- Carries motor, gear and belt drive at the end of a robot's floating brush deck.
- Datum: roller axis on the deck's end wall; x to the motor, z outward, y down square to both.
- Deck: a hole 13.8 across on the axis, and screw bosses at (-5.6, -24.4) and (16.7, -18.6).
- Roller pulley: 24.1 across on the axis; its journal runs in a sintered bush, 10 outside and 6 long. The roller's end turns at z -5.2, behind a felt ring 1 thick that is glued to the case.
- Motor at x 41.8, on the deck's side: can 27.7, boss 10, two M2.5 screws 16 apart.
- Between them, at x 28.3, a gear 21.7 across with a small pulley turns on a 2 mm pin. The belt runs at z 9.6 and has no tensioner.
- The gear starts at z 2.5, the motor's pinion at 2.3 and the roller pulley's hub at 2.15. A lid meets the case at z 12, with 2.2 screws at (-17.2, 0) and (59, 0). It holds the outer end of the gear's pin, from z 13.2 to 14.7, and steadies the roller pulley with a pin of its own.
- Limits: a wall at z 16.7; a guard 15 below the roller axis.
- Belt pull: 12 N in a jam. Hair and dust. 60,000 a year.

Without a tensioner, the belt is only as good as the distance between its two axes. Bush seat and pin hole therefore lie in one moulding, of PA6 with 30 % glass. The pin stands only 1.65 deep in it, and the belt pulls 8 above the middle of that hole. The case alone can't hold the pin upright under 12 N: the lid takes about two thirds of the pull, and must be on before the belt runs.

The case is a tub with a 2 mm floor and 1.8 walls, its ends 14.6 in radius. That leaves 0.6 round the roller pulley's flange and stays just above the guard.

A spigot 13.6 across and 4 long enters the deck's hole. It centres the case on the roller and gives the 6 mm bush its full length, pressed in through spigot and floor. Two flat lugs above take the screws to the deck.

The motor is screwed against the floor from inside the tub, with its boss in a 10.1 hole. The gear runs on a small pad, 0.35 high, round its pin, so its gate's stub stays free. Two lugs at the ends, on the line of the axes, take the lid's screws.

The part in build123d (millimetres):

```python
"""Gearcase."""

import math
from build123d import *

DRAFT = 1
RIB_DRAFT = 0.6
WALL = 2
GRIP, PIN_GRIP = 0.04, 0.02  # interference of a press fit in plastic, and of a small pin
PILOT, CLEAR, BOSS = 1.7, 2.5, 4.6
MOTOR_STAGE = (0.5, 12, 42)
FIRST_X = MOTOR_STAGE[0] * sum(MOTOR_STAGE[1:]) / 2
PIN_D = 2
THRUST_D, THRUST_H = 5, 0.35  # the pads on which gears run, so that the stubs of their gates stand free
NOSE_R = 14.6
BELT_SPAN = 28.28
DRIVE_L, DRIVE_RISE = FIRST_X + BELT_SPAN, 17  # roller to motor, and the slope of that line
CASE_RIM = 12
CASE_EARS, CASE_LUGS, CASE_LUG_R = [(-17.2, 0), (DRIVE_L + 17.2, 0)], (60, 115), 25
SMALL_BUSH_D = 10
SMALL_BUSH_L = 6
ROLLER_MOTOR_BOSS = 10
ROLLER_MOTOR_SCREWS = 8
ROLLER_MOTOR_THREAD = 2.5


def polar(r, angle, centre=(0, 0)):
    return centre[0] + r * math.cos(math.radians(angle)), centre[1] + r * math.sin(math.radians(angle))


def disc(at, d):
    return Face(Wire.make_circle(d / 2, Plane((*at, 0))))


def discs(points, d):
    return [disc(at, d) for at in points]


def link(a, da, b, db=None):
    """Two circles and the tangents between them."""
    ra, rb = da / 2, (db or da) / 2
    way = math.degrees(math.atan2(b[1] - a[1], b[0] - a[0]))
    turn = math.degrees(math.acos((ra - rb) / math.dist(a, b)))
    a1, a2, b1, b2 = polar(ra, way + turn, a), polar(ra, way - turn, a), polar(rb, way + turn, b), polar(rb, way - turn, b)
    return Face(Wire([Edge.make_line(a2, b2), Edge.make_three_point_arc(b2, polar(rb, way, b), b1),
                      Edge.make_line(b1, a1), Edge.make_three_point_arc(a1, polar(ra, way + 180, a), a2)]))


def prism(face, z0, z1, draft=DRAFT, on=Plane.XY):
    """The face drawn from z0 to z1. It has its own size at z0 and narrows toward z1; a negative draft widens it."""
    solid = Solid.extrude(Pos(Z=z0) * face.faces()[0], (0, 0, z1 - z0))
    if draft:
        sides = [side for side in solid.faces() if abs(side.normal_at().Z) < 0.5]
        solid = solid.draft(sides, Plane((0, 0, z0), z_dir=(0, 0, z1 - z0)), draft)
    return on.location * solid


def pad(faces, z0, z1, draft=DRAFT, on=Plane.XY, mode=Mode.ADD):
    add([prism(face, z0, z1, draft, on) for face in (faces if isinstance(faces, list) else [faces])], mode=mode)


def pocket(faces, z0, z1, draft=DRAFT, on=Plane.XY):
    pad(faces, z0, z1, draft, on, Mode.SUBTRACT)


def holes(points, d, z0, z1, on=Plane.XY):
    pocket(discs(points, d), z0, z1, 0, on)


def pilots(points, d, mouth, floor, on=Plane.XY, straight=None, draft=DRAFT):
    """Holes with a lead-in at their mouth; a deep one has draft beyond its straight part."""
    way = math.copysign(1, floor - mouth)
    deep = [(d / 2, mouth + way * straight), (d / 2 - (abs(floor - mouth) - straight) * math.tan(math.radians(draft)), floor)] if straight else [(d / 2, floor)]
    section = [(0, mouth), (d / 2 + 0.3, mouth), (d / 2, mouth + way * 0.3), *deep, (0, floor)]
    add([on.location * Pos(*at) * turned(section) for at in points], mode=Mode.SUBTRACT)


def turned(section, arc=360, start=0):
    """The section (radius, height), turned about Z."""
    return Rot(Z=start) * Solid.revolve(Face(Wire.make_polygon([(r, 0, z) for r, z in section])), arc, Axis.Z)


def corners(solid, inside):
    """The solid's inside or outside corners: the edges at which two faces meet at more than 20 degrees."""
    sides = {}
    for face in solid.faces():
        for edge in face.edges():
            sides.setdefault(edge, []).append(face.normal_at(edge @ 0.5))
    return [edge for edge, normals in sides.items() if normals[0].get_angle(normals[-1]) > 20 and (normals[0].cross(normals[-1]).dot(edge % 0.5) < 0) == inside]


def lies_at(edge, z):
    return all(abs((edge @ t).Z - z) < 0.001 for t in (0, 0.5, 1))


def rounded(solid, radius, mouth):
    """The solid with its outside corners rounded, but for those at the height of its mouth. Cut from a piece, it leaves round inside corners."""
    return solid.solids()[0].fillet(radius, [edge for edge in corners(solid, False) if not lies_at(edge, mouth)])


def ear_plans(ears, toward, reach=3.2):
    """A lug round each screw, tied back to the wall in the direction of the line y = 0 between x = 0 and x = toward."""
    plans = []
    for x, y in ears:
        way = math.degrees(math.atan2(-y, min(max(x, 0), toward) - x))
        plans.append(link((x, y), BOSS, polar(reach, way, (x, y)), BOSS - 1))
    return plans


def motor_seat(boss, screws, thread, at=(0, 0)):
    holes([at], boss + 0.1, 0, WALL)
    holes([(at[0], at[1] + way * screws) for way in (1, -1)], thread + 0.3, 0, WALL)


CASE_LUG_AT = [polar(CASE_LUG_R, angle - 180 + DRIVE_RISE) for angle in CASE_LUGS]
BUSH_Z = WALL - SMALL_BUSH_L


def case_plan(inset=0):
    return link((0, 0), 2 * (NOSE_R - inset), (DRIVE_L, 0))


with BuildPart() as case:
    pad([case_plan(), *ear_plans(CASE_EARS, DRIVE_L)], CASE_RIM, 0, -RIB_DRAFT)
    pad([link(at, 7, (at[0] / 2, at[1] / 2), 10) for at in CASE_LUG_AT], 0, WALL, 0)
    add(rounded(prism(case_plan(1.8), CASE_RIM, WALL), WALL / 2, CASE_RIM), mode=Mode.SUBTRACT)
    pad(disc((0, 0), SMALL_BUSH_D + 3.6), 0, BUSH_Z)  # the spigot that centres it on the deck
    pilots([(0, 0)], SMALL_BUSH_D - GRIP, WALL, BUSH_Z)
    motor_seat(ROLLER_MOTOR_BOSS, ROLLER_MOTOR_SCREWS, ROLLER_MOTOR_THREAD, (DRIVE_L, 0))
    pad(disc((BELT_SPAN, 0), THRUST_D), WALL, WALL + THRUST_H, 0)
    holes([(BELT_SPAN, 0)], PIN_D - PIN_GRIP, WALL + THRUST_H, 0.7)
    holes(CASE_LUG_AT, CLEAR, 0, WALL)
    pilots(CASE_EARS, PILOT, CASE_RIM, 1.5, straight=5.5)

result = case.part
```
